Two cross strips finish the nose of a trolley's cargo deck, and one design should serve both places. That makes ten a year.

The deck's side rails are box tubes 25 mm wide with 2 mm walls, their centres 282.5 mm to each side of the middle. The first strip lies directly on the rails at their front ends. There, three bracket tops stand level with the rails, at -76.5, 76.5 and 200.5 mm from the middle. The second lies on the front edge of the 2.5 mm deck sheet and holds it down on the same rails. At both places the rails have pilot holes for 4.2 mm tapping screws, 15 mm behind the edge that the strip should line up with. No cargo stands on the strips; they take hands and knocks.

With no cargo to carry, a plain flat bar does: 6061-T6, 30 x 5 mm, sawn to 590 mm so that it ends flush with the rails' outer faces.

The pilot holes lie 15 mm behind the edge. A 30 mm bar with its holes on the centre line therefore lines up at both places, and can't be fitted the wrong way round.

At the front the brackets support the bar between the rails, so its longest free stretch is about 200 mm, and 5 mm is stiff enough for a hand that leans on it. Nothing ties the bar to the brackets, though. A hand that pulls up at the middle bends it over the 565 mm between the screws. Its ends bear on the rails' outer edges, 12.5 mm beyond the screws, and are thereby nearly clamped: 200 N bows it about 9 mm, at about 130 MPa beside the holes against a yield of 276 MPa. But the 14 N m at each end, over those 12.5 mm, prise at the screw with 1.1 kN on top of its 100 N share of the pull, and a harder pull can tear the screws out of the 2 mm walls. So the nose must not be lifted by this strip. At the sheet it covers the thin edge along its whole width.

Two 4.5 mm holes, 282.5 mm from the middle, clear the tapping screws. There is nothing else to machine.

The model, in FreeCAD:

```python
"""Deck strip."""

import FreeCAD as App
import Part
from FreeCAD import Vector

SIDES = (-1, 1)  # left, right
DECK_TUBE = (25, 50, 2)
CLEAR = {3: 3.4, 4: 4.5, 5: 5.5, 6: 6.6, 8: 9, 10: 11}
SIDE_W = 308  # inner face of the side plates, outer face of the mast
DECK_GAP = 13  # a load on one side swings the raised deck sideways; it must still come down between the side plates, and past the bearing housings onto its buffers
DECK_W = SIDE_W - DECK_GAP
RAIL_Y = DECK_W - DECK_TUBE[0] / 2
STRIP = (30, 5)


section = STRIP
places = RAIL_Y
d = CLEAR[4]

p = Part.makeBox(2 * DECK_W, section[0], section[1], Vector(-DECK_W, -section[0] / 2, 0))
for k in SIDES:
    p = p.cut(Part.makeCylinder(d / 2, section[1], Vector(k * places, 0, 0)))

result = p
Part.show(result)
```
